- Keeps the inner rings of two wheel bearings apart on the axle of a tracked robot.
- Steel shaft, 25 mm; bearings 25 × 52 × 15, with inner rings 33.6 mm across at their faces.
- Measured from the shaft's shoulder, the bearings occupy 0 to 15 mm and 37 to 52 mm.
- An M8 screw in the shaft's end clamps hub, rings and this part against the shoulder; allow 15 kN.
- A fixed sleeve round it has a 46 mm bore. This part turns with the shaft.
- Temperature may swing by 50 K. Behind a lip seal, with grease.
- Four axles per robot: 400 a year.

This ring sits in a clamped stack, so stiffness and a true length matter more than weight. It is turned from C45 tube, parted off at 22 mm and blackened against rust.

Aluminium would bear the pressure, but over 50 K it changes length by 0.013 mm more than the steel shaft, and some clamping force would go in the cold. Steel follows the shaft.

The bore is 25.3 mm, an easy slide over the journal. The outside is 31 mm, so the ring bears on the inner races' faces, stays inside their 33.6 mm and turns well clear of the fixed sleeve. With its 0.3 mm chamfers and the bearings' 1 mm edge radii, each end bears on about 153 mm², and 15 kN presses it with 98 MPa.

CAD program (CadQuery, mm):

```python
"""Inner spacer."""

import cadquery as cq

SLIDE_T = 12

AXLE_SEATS, AXLE_BEARING = (SLIDE_T, SLIDE_T + 37), (25, 52, 15)         # 6205
SPACER_GAP = AXLE_SEATS[1] - AXLE_SEATS[0] - AXLE_BEARING[2]

result = (
    cq.Workplane("XY")
    .circle(31 / 2)
    .circle(25.3 / 2)
    .extrude(SPACER_GAP)
    .edges("%CIRCLE")
    .chamfer(0.3)
)
```
